- Crosses between two deck rails at the tail of a cargo drone and holds a satellite antenna and a light cover.
- Datum: the middle of its top face.
- The rails' inner faces stand 315 mm apart. The rails are 25 mm high, and their tops are level with the datum.
- The antenna has an M5 stud 9 mm long, at the centre.
- Two pillars with the same stud stand 104 mm to either side and carry the cover. The cover's holes are 5.5 mm.
- The load is small: a 60 g antenna and a thin plastic cover, with vibration from the rotors.
- One per aircraft, 60 a year, outdoors.

Three studs need sound threads in line, and little else. A solid 20 mm square bar of 6061-T6 gives each M5 thread 20 mm of depth, more than twice the stud's length. In a thin-walled tube the studs would need inserts.

The bar is sawn to 315 mm and welded between the rails with its top flush. It is 5 mm shallower than they are, so nothing hangs below them.

The holes are drilled and tapped after welding, through a jig. Weld heat moves the bar, and the cover's holes leave only 0.25 mm round each screw. Drilled through, the threads also drain.

The model, in build123d:

```python
"""Tail bar."""

import math
from collections import namedtuple
from build123d import *

def tan(a): return math.tan(math.radians(a))


UP = (0, 0, 1)
DOWN = (0, 0, -1)
FORE = (1, 0, 0)
LEFT = (0, 1, 0)
PITCH = {3: 0.5, 4: 0.7, 5: 0.8, 6: 1, 8: 1.25, 10: 1.5, 16: 1}
Drilled = namedtuple("Drilled", "at way d depth kind")  # kind: thru, blind, flat, ream, tap or tap thru
DECK_RAIL_W = 35
DECK_RAIL_Y = 175
BAR = 20
BAR_L = 2 * DECK_RAIL_Y - DECK_RAIL_W
PACK_PITCH = 104


def outline(points):
    """A closed sketch through (u, v) or (u, v, corner radius)."""
    if sum(a[0] * b[1] - a[1] * b[0] for a, b in zip(points, points[1:] + points[:1])) < 0:
        points = points[::-1]
    with BuildSketch() as sketch:
        Polygon(*[p[:2] for p in points], align=None)
        for p in points:
            if len(p) > 2:
                fillet(sketch.vertices().sort_by_distance((p[0], p[1], 0))[0], p[2])
    return sketch.sketch


def rect(u0, u1, v0, v1, r=0):
    with BuildSketch() as sketch:
        with Locations(((u0 + u1) / 2, (v0 + v1) / 2)):
            RectangleRounded(abs(u1 - u0), abs(v1 - v0), r) if r else Rectangle(abs(u1 - u0), abs(v1 - v0))
    return sketch.sketch


def pad(sketch, axis, a, b, mode=Mode.ADD):
    """Extrudes a sketch from a to b along x (sketch in y, z), y (x, z) or z (x, y)."""
    plane, way = {"x": (Plane.YZ.offset(a), FORE), "y": (Plane.XZ.offset(-a), LEFT), "z": (Plane.XY.offset(a), UP)}[axis]
    return extrude([plane * face for face in sketch.faces()], b - a, dir=way, mode=mode)


def spin(points, mode=Mode.ADD, plane=Plane.XY):
    """Revolves a profile of (radius, height) about the plane's normal."""
    revolve(plane * (Plane.XZ * outline(points).face()), Axis(plane.origin, plane.z_dir), mode=mode)


def drill(holes):
    for at, way, d, depth, kind in holes:
        if kind == "tap":
            core, deep = (d - PITCH[d]) / 2, depth + 3 * PITCH[d]
            profile = [(d / 2, 0), (d / 2, depth), (core, depth), (core, deep), (0, deep + core / tan(59))]
        else:
            profile = [(d / 2, 0), (d / 2, depth), (0, depth + (d / 2 / tan(59) if kind == "blind" else 0))]
        spin([(0, 0), *profile], Mode.SUBTRACT, Plane(at, z_dir=way))


TAIL_BAR_HOLES = [Drilled((y, 0, 0), DOWN, 5, BAR, "tap thru") for y in (-PACK_PITCH, 0, PACK_PITCH)]
holes = TAIL_BAR_HOLES

with BuildPart() as bar:
    pad(rect(-BAR / 2, BAR / 2, -BAR, 0), "x", -BAR_L / 2, BAR_L / 2)
    drill(holes)

result = bar.part
```
